Design the cross-piece that passes the force of a ball nut to the foot of a powered ankle.

Datum: the screw's axis where it crosses the crank's axis. The nut has a thread M22 × 1.5, 10 mm long, on top of a body 26 mm across, whose shoulder comes 7 mm below the datum. On each side, the foot has a dry bush of 10 mm bore. The bushes' flanges face each other 40.2 mm apart, and each bush ends 27.1 mm from the datum.

The force is 4.3 kN along the screw, both ways, shared by the two bushes. The piece rocks by about 30° at each step, some 1.8 million steps a year.

With the toe down, two rubber pads above it, 5.2 mm wide and centred 17.2 mm to either side, must land on a surface 6.5 mm above the crank's axis. A rubber bellows, 24 mm across, is bonded on top. Behind the piece stands a fixed finger guard, 15 mm from the datum where the piece passes closest. Damp air gets in. We build 200 a year.

A 22 mm thread leaves little metal round it, and each side carries 2.16 kN, so the part is 42CrMo4, turned in one piece with its journals. Nickel plating keeps off rust.

The middle is a ball of 16.5 mm radius, cut flat to 14 mm high. That leaves 5.5 mm of wall at mid-height, where the arms join. This ring is the part's weak spot: the force reverses over millions of steps, for which this steel bears about 500 MPa when polished and about half that at a thread. A ball of 14.5 mm radius would leave 3.5 mm of wall and an estimated 540 MPa, which is within the yield of 750 but would crack in use. The stress falls with about the square of the wall, to 540 × (3.5 / 5.5)² = 220 MPa, which a fatigue test must confirm.

The finger guard curves round the piece, and at 15 mm it is in this ball's way. Its designer is asked to set it 17 mm from the datum all along its curve, which leaves 0.5 mm free. Its 1.3 mm wall then stands 1.8 mm proud of the housing's back, so the rear cover must bulge there to carry it. The yoke can't be fitted before that is done.

From the ball, a short cone runs down to a 13.5 mm neck. The ball reaches under the pads and would stand 0.5 mm too high there, so from 14 mm outward ball, cone and neck are milled flat to the 6.5 mm the pads need. The underside is milled the same, so the yoke fits either way up. The neck bends under 2.16 kN × 7.6 mm, or 68 MPa. It ends 20 mm from the centre, 0.1 mm short of each bush's flange, so the shoulders locate the yoke sideways.

The journals are ground to 9.96 mm for running play in the bushes, with a 0.6 mm radius at the shoulder against cracks.

The part in FreeCAD (millimetres):

```python
"""Nut yoke. Its journals lie along z, the nut's thread along y."""

import math
import FreeCAD as App
import Part
from FreeCAD import Vector

neck_half = 20
yoke_r = 16.5  # leaves 5.5 of wall round the thread, against fatigue
yoke_h = 14
yoke_neck = (13.5, 16.5, 7.5)  # diameter, where its cone begins, radius where that meets the ball
pad_flat = (6.5, 14)  # where the rubber pads land: height above the crank's axis, and from where outward
nut_thread = (22, 10, 1.5)
crank_d = 10
pin_end = 26.9
running_play = 0.04
lead_in = 0.3
root_r = 0.6  # at the journals' shoulders

neck_d, cone_z, cone_r = yoke_neck
ball_z = math.sqrt(yoke_r ** 2 - cone_r ** 2)


def yoke_profile():
    """One end, from its tip to the ball."""
    journal = (crank_d - running_play) / 2
    pin = Part.makePolygon([
        Vector(0, 0, pin_end),
        Vector(0, journal - lead_in, pin_end),
        Vector(0, journal, pin_end - lead_in),
        Vector(0, journal, neck_half + root_r),
    ])
    reach = root_r * (1 - math.sqrt(0.5))
    root = Part.Arc(
        Vector(0, journal, neck_half + root_r),
        Vector(0, journal + reach, neck_half + reach),
        Vector(0, journal + root_r, neck_half),
    ).toShape()
    neck = Part.makePolygon([
        Vector(0, journal + root_r, neck_half),
        Vector(0, neck_d / 2, neck_half),
        Vector(0, neck_d / 2, cone_z),
        Vector(0, cone_r, ball_z),
    ])
    return pin.Edges + [root] + neck.Edges


profile = yoke_profile()
ball = Part.Arc(Vector(0, cone_r, ball_z), Vector(0, yoke_r, 0), Vector(0, cone_r, -ball_z)).toShape()
other_end = [e.mirror(Vector(0, 0, 0), Vector(0, 0, 1)) for e in reversed(profile)]
axis = Part.makeLine(Vector(0, 0, -pin_end), Vector(0, 0, pin_end))
wire = Part.Wire(profile + [ball] + other_end + [axis])
yoke = Part.Face(wire).revolve(Vector(0, 0, 0), Vector(0, 0, 1), 360)

yoke = yoke.common(Part.makeBox(2 * pin_end, yoke_h, 2 * pin_end, Vector(-pin_end, -yoke_h / 2, -pin_end)))
for i in (-1, 1):  # on both faces, so that it fits either way up
    for j in (-1, 1):
        corner = Vector(-pin_end, i * (pad_flat[0] + yoke_h / 2) - yoke_h / 2, j * (pad_flat[1] + pin_end) - pin_end)
        yoke = yoke.cut(Part.makeBox(2 * pin_end, yoke_h, 2 * pin_end, corner))
yoke = yoke.cut(Part.makeCylinder(nut_thread[0] / 2, 2 * yoke_h, Vector(0, -yoke_h, 0), Vector(0, 1, 0)))

result = yoke.removeSplitter()
Part.show(result)
```
